A drone's tail comes off for transport at two tube joints. This part is the tail's half of one joint; 200 a year.

Datum: the end face of the socket on the boom, with the tail behind it. The socket is metal, with an 18 mm bore that is clear for 16.5 mm ahead of the face.

Behind is the tail's carbon tube, 20 mm outside and 18 mm inside, to which your part is glued. A collar with an M25 x 1.5 internal thread slides over that tube. Its threaded end must pass over your part from behind; its lip, with a 20.5 mm bore, then pulls your part against the socket's face.

A round electrical plug goes through the middle. Its body is 13.9 mm across, and it stops on a 16 mm flange, 1 mm thick, at your front end.

Tail loads reach about 20 N, 230 mm behind the joint. No wobble, please, and mind the damp: aluminium or steel in bare contact with carbon will corrode.

The joint has to locate, bear and let a plug through, all about one axis, so this is a turned part. Aluminium 6061-T6 keeps the tail light. The glue has to cover every face that meets the carbon, to keep the two apart.

The front pilot is 17.94 mm across in the 18 mm socket and 15 mm long. With the plug's 1 mm flange ahead of it, 0.5 mm of the clear bore remains.

The flange is 23 mm across and 3 mm thick. It seats on the socket's face, and the collar's 20.5 mm lip pulls on its back. It can't be much larger, because the collar's thread has a core of about 23.4 mm and must pass over it.

The rear spigot, 17.9 mm by 25 mm, leaves a thin glue line in the tube. That line is only 0.05 mm a side and nothing centres the spigot in it, so with glue alone, bare aluminium could still touch the carbon. The part is therefore anodised all over before it is glued; a 0.01 mm film adds about 0.01 mm to each diameter, which both fits can take: the pilot comes to 17.95 mm and the spigot to 17.91 mm. In the bath it is held by its bore, so that the bare marks of the holder stay off the carbon. A 14 mm bore takes the plug.

The load gives 20 x 0.23 = 4.6 N m. The pilot's section modulus is about 357 mm³, so it sees 13 MPa.

CAD program (FreeCAD, mm):

```python
"""Stub ferrule."""

import FreeCAD as App
import Part
from FreeCAD import Vector

LEAD_IN = 0.5
STUB_BORE = 18
FLANGE_D = 23
FLANGE_T = 3
SPIGOT_L = 25
SOCKET_BORE = 18
# Sizes before anodising: a 0.01 mm film all over keeps the aluminium off the carbon tube
FERRULE = [(SOCKET_BORE / 2 - 0.53, -15), (SOCKET_BORE / 2 - 0.03, -14.5), (SOCKET_BORE / 2 - 0.03, 0), (FLANGE_D / 2, 0), (FLANGE_D / 2, FLANGE_T),
           (STUB_BORE / 2 - 0.05, FLANGE_T), (STUB_BORE / 2 - 0.05, FLANGE_T + SPIGOT_L - 0.5), (STUB_BORE / 2 - 0.55, FLANGE_T + SPIGOT_L)]
FERRULE_BORE = 14


def turned(outline, bore):
    r = bore / 2
    bottom, top = outline[0][1], outline[-1][1]
    # The bore has a lead-in chamfer at both ends
    profile = outline + [(r + LEAD_IN, top), (r, top - LEAD_IN),
                         (r, bottom + LEAD_IN), (r + LEAD_IN, bottom)]
    points = [Vector(x, 0, z) for x, z in profile]
    face = Part.Face(Part.makePolygon(points + points[:1]))
    return face.revolve(Vector(0, 0, 0), Vector(0, 0, 1), 360)


def make_stub_ferrule():
    return turned(FERRULE, FERRULE_BORE)


result = make_stub_ferrule()
Part.show(result)
```
